In a demolition machine's body an open slot takes the arm, and this wall shuts its right side, as seen from the front, off from the machinery, with rubble sliding along it; 60 a year. Measured from the slew axis and the deck, its slot face stands 134 mm right of centre; the hood's inner face is 627 mm ahead, leans back 28 degrees from 365 mm up, and meets a roof at 547 mm; at the rear it joins a 3 mm wall whose middle line rises 143.5 mm ahead of the axis to 321 mm, slopes to 17.5 mm behind it at 435 mm, and then rises to 541 mm. The deck has M8 threads 151 mm right of centre, at 540, 385 and 230 mm ahead; eight hoses of 19 to 21 mm cross at a shallow angle around a point 260 mm ahead and 140 mm up, and their clamp in the slot takes two M6 screws 585 mm ahead, at 22 and 248 mm height.

The slot side should be smooth so that rubble slides on, and everything that fastens the wall belongs on the other side. A single 3 mm S235 sheet does this, laser-cut, with a 28 mm foot bent away from the slot. The foot takes the three M8 screws from the machinery side.

The front edge follows the hood 3 mm inside it, and the top stays 6 mm under the roof, so the hood can be lowered over the wall without touching. The rear edge follows the sloping wall and overlaps it, which leaves a ledge for the weld.

The hoses cross obliquely and need more length than their diameters suggest. The window is 190 × 230 mm with 25 mm corners, so that a rubber edging can follow it. The foot's three holes come within 6.5 mm of the bend and are drilled after bending to keep them round; the clamp's lower one at 22 mm stays 12.7 mm clear of it and is laser-cut with the outline. Powder coating comes after welding.

The part in OpenSCAD (millimetres):

```openscad
// Right slot wall. x runs rearward from the slew axis, y up from the ground (the deck's top is at 545), z from the slot face toward the machinery.

$fn = 96;

CLEAR_6 = 6.6;  // ISO 273
CLEAR_8 = 9;
CLAMP_FOOT = 24;
FRAME_TOP = 450;
SEAT_T = 12;
RING_H = 45.5;
RING_STEP = 10.5;
RING_Z = FRAME_TOP + SEAT_T;
DECK_Z = RING_Z + RING_H + RING_STEP + SEAT_T;
DECK_T = 15;
FLOOR = DECK_Z + DECK_T;
BODY_FRONT = -630;
BODY_TOP = 1095;
CREASE_Z = 910;
LEAN = 100;
SKIN = 3;
SKIN_R = 3;
WALL_HEIGHT = 1086;
WALL_FOOT = 28;
WALL_RELIEF = 10;
BACK_WALL = [[-143.5, FLOOR], [-143.5, 866], [17.5, 980], [17.5, WALL_HEIGHT]];  // its middle line; rubble slides off it and out of the slot's front
WALL_SCREWS = [-540, -385, -230];
SLOT_WINDOW_AT = [-260, 685];
SLOT_WINDOW = [190, 230, 25];  // width, height, corner radius
SLOT_CLAMP_AT = [-585, 680];
SLOT_CLAMP = [196, 39];
eps = 0.01;

SLOPE = atan2(LEAN, BODY_TOP - CREASE_Z);

// The leaning front at height z, so far inside its outer face.
function front_y(z, inside = 0) =
    BODY_FRONT + (z - CREASE_Z) * tan(SLOPE) + inside / cos(SLOPE);

function crease_z(inside) = CREASE_Z - inside * tan(SLOPE / 2);

// A slot wall's front edge, downward, 3 inside the hood.
WALL_FRONT = [
    [front_y(WALL_HEIGHT, 2 * SKIN), WALL_HEIGHT],
    [BODY_FRONT + 2 * SKIN, crease_z(2 * SKIN)],
    [BODY_FRONT + 2 * SKIN, FLOOR]
];

// The foot's ends along the wall.
SPAN = [BODY_FRONT + 2 * SKIN, BACK_WALL[0][0] + 2 * SKIN];

module rounded_rectangle(width, height, r) {
    offset(r = r)
        square([width - 2 * r, height - 2 * r], center = true);
}

module wall_outline() {
    difference() {
        polygon(concat(WALL_FRONT, [for (p = BACK_WALL) p + [2 * SKIN, 0]]));

        // room for the foot's bend
        translate([SPAN[0] - SKIN, FLOOR - eps])
            square([SPAN[1] - SPAN[0] + 2 * SKIN, WALL_RELIEF + eps]);

        for (side = [-1, 1])
            translate(SLOT_CLAMP_AT + [0, side * (SLOT_CLAMP[0] / 2 + SKIN + CLAMP_FOOT / 2)])
                circle(d = CLEAR_6);

        translate(SLOT_WINDOW_AT)
            rounded_rectangle(SLOT_WINDOW[0], SLOT_WINDOW[1], SLOT_WINDOW[2]);
    }
}

// The area within one face of the bent plate, up to the given height and depth.
module bend_area(r, top, depth) {
    centre = [FLOOR + SKIN + SKIN_R, SKIN + SKIN_R];
    polygon(concat(
        [for (a = [180 : 3.75 : 270]) centre + r * [cos(a), sin(a)]],
        [[top, centre[1] - r], [top, depth], [centre[0] - r, depth]]
    ));
}

// A foot bent from the wall toward the machinery.
module foot() {
    top = FLOOR + WALL_RELIEF + eps;
    depth = SKIN + WALL_FOOT;

    difference() {
        translate([SPAN[0], 0, 0])
            rotate([90, 0, 90])
                linear_extrude(SPAN[1] - SPAN[0])
                    difference() {
                        bend_area(SKIN_R + SKIN, top, depth);
                        bend_area(SKIN_R, top + eps, depth + eps);
                    }

        for (x = WALL_SCREWS)
            translate([x, FLOOR - eps, SKIN + WALL_FOOT / 2])
                rotate([-90, 0, 0])
                    cylinder(d = CLEAR_8, h = SKIN + 2 * eps);
    }
}

union() {
    linear_extrude(SKIN)
        wall_outline();
    foot();
}
```
